Where a belt runs onto the tail pulley of a small conveyor, a finger could slip in between belt edge and side rail. Fill that gap on both sides: 120 pieces a year.

In mm. Lengths run from the conveyor's middle towards the tail, heights from the rail's lower edge.
- Rail's inner face 315 from the centreline; belt edge at 300.
- Pulley 100 across, at height 67. Its ends stand 302 from the centreline, and the circlips outside them reach 303.3. Its 25 mm shaft moves between 915 and 940 to tension the belt, and passes through the gap.
- The steel bed under the belt ends at 831, with its top at 117.
- The rail's lower flange fills the corner up to height 6.
- Holes for M5 screws in the rail, put in from outside: length 860, heights 30 and 94.
- The belt must never touch the part.

The gap is 15 mm wide. A 10 mm plate against the rail leaves 5 mm beside the belt, too little for a finger and enough for a belt that wanders slightly. The pulley's ends clear it by 3 mm, the circlips by 1.7 mm. Aluminium 5052 at this thickness takes M5 threads, so the screws need no nuts inside, and it needs no coating.

The block runs from 832 to 922 mm, starting 1 mm behind the bed. It is 108 mm high, from 8 to 116 mm. That clears the rail's lower flange and stays just below the belt's upper run. The lower run passes beside the block, at height 17, and only the 5 mm keeps it off: the belt must be tracked to wander less than that.

A notch 27 mm wide, open to the tail, lets the 25 mm shaft travel with 1 mm to spare above and below. With the shaft fully back, the block ends 18 mm short of the pulley's centre. The wedge between belt and pulley is there only 18²/100 = 3 mm high. Laser cutting gives outline and notch in one pass; the tapping holes, 4.2 mm across, are too narrow for it in 10 mm plate and are drilled. Tumbling rounds the edges.

The part in CadQuery (millimetres):

```python
"""Nip block. x runs from the conveyor's middle towards the tail, y up from the rail's lower edge, z through the thickness."""

import cadquery as cq

PULLEY_Z = 67
HEAD_Y = 915
SHAFT_D = 25
TAKE_UP_Y = 965
NIP_BLOCK, NIP_BLOCK_AT, NIP_SCREW_Y, NIP_SCREW_ZS = (90, 108, 10), (877, 62), 860, (30, 94)  # they fill the gaps between rails and pulleys

NIP_SCREWS = [(NIP_SCREW_Y, z) for z in NIP_SCREW_ZS]


def make_nip_block():
    """It leaves 5 mm beside the belt where this runs on to a pulley, and is notched for the shaft."""
    notch = (
        cq.Workplane("XY")
        .center((HEAD_Y + TAKE_UP_Y) / 2, PULLEY_Z)
        .slot2D(TAKE_UP_Y - HEAD_Y + SHAFT_D + 2, SHAFT_D + 2)
        .extrude(NIP_BLOCK[2])
    )
    return (
        cq.Workplane("XY")
        .center(*NIP_BLOCK_AT)
        .rect(*NIP_BLOCK[:2])
        .extrude(NIP_BLOCK[2])
        .edges("|Z")
        .fillet(3)
        .cut(notch)
        .faces(">Z")
        .workplane(origin=(0, 0, 0))
        .pushPoints(NIP_SCREWS)
        .hole(5)
    )


result = make_nip_block()
```
